A machine's electrical cabinet adjoins a second cabinet under its press. This piece closes the frame opening between them but lets the lines through.

- The opening is 685 mm wide and 532 mm high, between 40 mm square steel tubes. The piece sits on the tubes' middle line and is fixed at its two sides.
- Measured from the opening's lower front corner, about twenty cables and hoses, up to 8 mm thick, cross it between 259 and 469 mm along and between 142 and 342 mm up.
- It carries no machine load.
- It is painted with the frame.
- Dry indoor use; 12 a year.

With no load to carry, thin sheet is enough: 1.2 mm DC01, which can be welded to the steel tubes and coated with them. The blank is 683 x 530 mm, 1 mm less than the opening at each edge. At the full 685 x 532 mm it would have no play, and a frame welded slightly tight wouldn't take it. It is centred in the opening, and short welds at its two sides bridge the gap.

One window, 603 x 307 mm, takes all the lines, so none needs its own hole and routes can shift during wiring. Measured from the opening's corner, it starts 41 mm along and 60 mm up and ends at 644 and 367 mm. The highest line at 342 mm therefore clears its upper edge by about 25 mm. The sheet left round it is 40 mm wide at the sides, 59 mm below and 164 mm above.

The window's corners have a 2 mm radius. Outline and window are laser-cut in one setting, with no bends and no tooling.

A line that sags or is shifted onto a bare edge of 1.2 mm sheet can chafe through, and some of the cables carry 220 V. After painting and before wiring, the window's edge is therefore covered with push-on rubber edging for 1.2 mm sheet: two lengths of 603 mm and two of 307 mm, cut to meet at the corners. The edging takes about 2 mm of the 25 mm above the highest line.

The part in build123d (millimetres):

```python
"""Partition."""

from build123d import *

RIGHT, LEFT, FAR, NEAR, UP, DOWN = (Vector(v) for v in ((1, 0, 0), (-1, 0, 0), (0, 1, 0), (0, -1, 0), (0, 0, 1), (0, 0, -1)))


class Room:
    """The room that a piece takes in the product. The piece is built about the room's middle."""

    def __init__(self, x, y, z):
        self.x, self.y, self.z = x, y, z
        (self.x0, self.x1), (self.y0, self.y1), (self.z0, self.z1) = x, y, z
        self.size = self.dx, self.dy, self.dz = [b - a for a, b in (x, y, z)]
        self.xm, self.ym, self.zm = [(a + b) / 2 for a, b in (x, y, z)]
        self.place = Pos(self.xm, self.ym, self.zm)
        # Sketch planes that read in the product's (x, y), (x, z) and (y, z)
        self.plan = Plane(self.at(0, 0, self.z0), RIGHT, UP)
        self.side = Plane(self.at(0, self.y1, 0), RIGHT, NEAR)
        self.front = Plane(self.at(self.x0, 0, 0), FAR, RIGHT)

    def at(self, x, y, z):
        return Vector(x - self.xm, y - self.ym, z - self.zm)


TUBE = 40
HALF_TUBE = TUBE / 2
SHEET = 1.2
REAR, FRAME_LENGTH = 286, 900
FRAME_Z = FRAME_LOW, FRAME_TOP = 118, 730
LOADER_FRAME = Room((REAR - 765, REAR), (0, FRAME_LENGTH), FRAME_Z)
OPENING_Z = FRAME_LOW + TUBE, FRAME_TOP - TUBE


def opening(span):
    return span[0] + TUBE, span[1] - TUBE


PARTITION = Room(opening(LOADER_FRAME.x), (HALF_TUBE, HALF_TUBE + SHEET), OPENING_Z)
PARTITION_PLAY = 1  # at each edge, for a frame welded slightly tight
PARTITION_WINDOW = (-398, 205), (218, 525)  # its edge is covered with push-on rubber edging


def window(plane, centre, width, length, corner, depth):
    with BuildSketch(plane) as sketch:
        with Locations(centre):
            RectangleRounded(width, length, corner)
    extrude(sketch.sketch, depth, mode=Mode.SUBTRACT)


gap = Room(PARTITION_WINDOW[0], PARTITION.y, PARTITION_WINDOW[1])
with BuildPart() as panel:
    Box(PARTITION.dx - 2 * PARTITION_PLAY, PARTITION.dy, PARTITION.dz - 2 * PARTITION_PLAY)
    window(PARTITION.side, (gap.xm, gap.zm), gap.dx, gap.dz, 2, SHEET)

result = panel.part
```
